Please design the socket that guides an MPO-12 fibre plug into an optical module. All sizes are in mm from the port's axis, with x back from the module's mouth.

- Plug: needs a bore 9.7 wide and 5.1 high with a key slot 3.5 wide and 0.85 deep in its roof, from about x=4.
- Ferrule: 6.4x2.5, face at x=11.5, back at x=15.5, where a rim 7x3 is 0.8 thick. It must float a little lengthwise.
- Case: a cross slot at x=11.9–13.2, 14.8 wide and 7.4 high, holds the socket. Within the slot's length the 13x8.8 mouth profile is open too. The mouth itself ends at x=8.9; from there back to x=15.7 the case leaves a room 12.8 wide (12.4 at the roof, by draft) and 7.4 high. In front of the slot, a channel 6 wide in its roof reaches 4.4 above the axis.
- Latch: two arms, 3 high, run along the bore's sides at |y|=4.85–6.1. Their yoke sits behind the slot and pulls forward with 11.8 N. It fills x=13.1–14.5, 12.2 wide, from 3.4 below the axis to 1.5 above, so its 8.7x4.7 opening is open at the top.
- Gasket: 11.2x6.8 with a hole 8.4x4.4, front at x=14.5, pressing forward.

It must shield against radio noise. We build 200,000 modules a year, one socket in each.

Shielding calls for metal, and the bore, key slot and ferrule seat all draw along one axis. So I cast it in zinc, parted at the flange, and plate it with nickel.

The flange is 1.2 mm thick in a 1.3 mm slot, and the gasket holds it against the slot's front. Windows 3.2 mm high in the flange let the latch's arms through. In front of it stand two guide plates, above and below the plug, with the key slot in the upper one; the sides stay open for the arms.

Behind the flange a barrel of 8.6 x 4.6 mm surrounds the ferrule and passes through the gasket. Its wall is about 0.65 mm at the ferrule's rim. The seat for the rim is 0.98 mm deep, which gives 0.18 mm of float before plating. A pad above the barrel backs the gasket where the latch's yoke is open.

The model, in FreeCAD:

```python
"""MPO receptacle. Its origin is on the port's axis."""

import math

import FreeCAD as App
import Part
from FreeCAD import Vector

SEAM = 2.4
PLAY = 0.1
PORT_Z, MOUTH_WIDTH, MOUTH_HEIGHT, MOUTH_FLAT = 4.4, 13, 8.8, 10.8
CATCH_X = 3.2
BORE_WIDTH, BORE_HEIGHT, KEYWAY_WIDTH, KEYWAY_DEPTH = 9.7, 5.1, 3.5, 0.85
FERRULE_X = CATCH_X + 8.3
MT_WIDTH, MT_HEIGHT, MT_LENGTH, MT_FLANGE = 6.4, 2.5, 4, (0.8, 7, 3)
FERRULE_FLOAT = 0.18  # end play of its flange in the receptacle, before plating
PORT_FRONT, PORT_WIDTH, PORT_HEIGHT, PORT_DRAFT = 3.8, 12, 7.3, 0.5
FLANGE_X, FLANGE_T, FLANGE_EARS, BARREL, BARREL_R = FERRULE_X + 0.4, 1.2, (14.6, 7.2), (8.6, 4.6), 0.6
YOKE_X, YOKE, CLAW_WIDTH = FLANGE_X + FLANGE_T, (12.2, 6.8), 3
KEEPER_X = FERRULE_X + MT_LENGTH
KEEPER_T = 0.2
BULKHEAD_X = KEEPER_X + KEEPER_T
GASKET_T = 1.5
GASKET = (11.2, 6.8)
GASKET_X = BULKHEAD_X - 0.8 * GASKET_T


def block(x0, x1, y0, y1, z0, z1):
    return Part.makeBox(x1 - x0, y1 - y0, z1 - z0, Vector(x0, y0, z0))


def polygon(x, points):
    """A closed outline across the port's axis, from its (y, z) points."""
    return Part.makePolygon([Vector(x, y, z) for y, z in points + points[:1]])


def rectangle(x, width, height):
    y, z = width / 2, height / 2
    return polygon(x, [(-y, -z), (y, -z), (y, z), (-y, z)])


def rounded_rectangle(x, width, height, radius):
    arcs = []
    for i, (y, z) in enumerate(((1, 1), (-1, 1), (-1, -1), (1, -1))):
        centre = Vector(x, y * (width / 2 - radius), z * (height / 2 - radius))
        angles = [math.radians(90 * i + a) for a in (0, 45, 90)]
        points = [centre + Vector(0, radius * math.cos(a), radius * math.sin(a)) for a in angles]
        arcs.append((points[0], points[1], points[2]))
    edges = []
    for arc, following in zip(arcs, arcs[1:] + arcs[:1]):
        edges.append(Part.Arc(*arc).toShape())
        edges.append(Part.makeLine(arc[2], following[0]))
    return Part.Wire(edges)


def mouth_plate(inset, thickness):
    """The middle of the flange: a plate with the outline of the case's 13 x 8.8 mouth, smaller by the inset all round."""
    side, flat, top, seam = MOUTH_WIDTH / 2 - inset, MOUTH_FLAT / 2 - inset, MOUTH_HEIGHT / 2 - inset, SEAM - PORT_Z
    points = [(0, top), (0, -top), (flat, -top), (side, seam), (side - PLAY, 0.6)]
    points = [Vector(FLANGE_X, y, z) for y, z in points]
    start, end = points[-1], Vector(FLANGE_X, flat, top)

    # the arc leaves the side at a tangent
    tangent = (start - points[-2]).normalize()
    length = (end - start).Length
    chord = (end - start).normalize()
    middle = start + (tangent + chord) * (length / (2 + 2 * tangent.dot(chord)))

    edges = [Part.makeLine(a, b) for a, b in zip(points, points[1:])]
    edges += [Part.Arc(start, middle, end).toShape(), Part.makeLine(end, points[0])]
    half = Part.Face(Part.Wire(edges)).extrude(Vector(thickness, 0, 0))
    return half.fuse(half.mirror(Vector(0, 0, 0), Vector(0, 1, 0))).removeSplitter()


def guide_plate(half):
    """A drafted plate from the flange to the port's front, from the right half of its outline."""
    outline = half + [(-y, z) for y, z in reversed(half)]
    inset = (FLANGE_X - PORT_FRONT) * math.tan(math.radians(PORT_DRAFT))
    root = polygon(FLANGE_X, outline)
    tip = polygon(PORT_FRONT, outline).makeOffset2D(-inset, 2)
    return Part.makeLoft([root, tip], True, True)


ears = Part.Face(rounded_rectangle(FLANGE_X, *FLANGE_EARS, BARREL_R)).extrude(Vector(FLANGE_T, 0, 0))
port = mouth_plate(PLAY, FLANGE_T).fuse(ears)
window_y = ((BORE_WIDTH + YOKE[0]) / 2 + PLAY) / 2
window_width, window_height = (YOKE[0] - BORE_WIDTH) / 2 + 2 * PLAY, CLAW_WIDTH + 2 * PLAY
for y in (-window_y, window_y):  # windows for the latch's arms
    port = port.cut(
        block(FLANGE_X, YOKE_X, y - window_width / 2, y + window_width / 2, -window_height / 2, window_height / 2)
    )

# two guide plates, the upper with the keyway
side, top, edge = PORT_WIDTH / 2, PORT_HEIGHT / 2, CLAW_WIDTH / 2 + 0.3
half = [(BORE_WIDTH / 2 - 0.6, BORE_HEIGHT / 2), (BORE_WIDTH / 2, edge), (side, edge), (side, edge + 0.6), (side - 0.9, top)]
keyway = [(KEYWAY_WIDTH / 2, BORE_HEIGHT / 2 + KEYWAY_DEPTH), (KEYWAY_WIDTH / 2, BORE_HEIGHT / 2)]
ridge = [(KEYWAY_WIDTH / 2 + 1, top), (KEYWAY_WIDTH / 2 + 1, MOUTH_HEIGHT / 2 - PLAY)]
port = port.fuse(guide_plate(keyway + half + ridge)).fuse(guide_plate([(y, -z) for y, z in half]))

# the shielding barrel round the ferrule, and a pad that closes the latch's yoke to back the gasket all round
inset = (KEEPER_X - YOKE_X) * math.tan(math.radians(2 * PORT_DRAFT))
barrel = Part.makeLoft(
    [
        rounded_rectangle(YOKE_X, *BARREL, BARREL_R),
        rounded_rectangle(KEEPER_X, BARREL[0] - 2 * inset, BARREL[1] - 2 * inset, BARREL_R - inset),
    ],
    True,
    True,
)
port = port.fuse(barrel)
port = port.fuse(block(YOKE_X, GASKET_X, -GASKET[0] / 2, GASKET[0] / 2, CLAW_WIDTH / 2 + PLAY, GASKET[1] / 2))
for (width, height), depth in (((MT_WIDTH, MT_HEIGHT), KEEPER_X - FLANGE_X), (MT_FLANGE[1:], MT_FLANGE[0] + FERRULE_FLOAT)):
    inset = depth * math.tan(math.radians(PORT_DRAFT))
    opening = rectangle(KEEPER_X, width + 2 * PLAY, height + 2 * PLAY)
    floor = rectangle(KEEPER_X - depth, width + 2 * PLAY - 2 * inset, height + 2 * PLAY - 2 * inset)
    port = port.cut(Part.makeLoft([opening, floor], True, True))

result = port.removeSplitter()
Part.show(result)
```
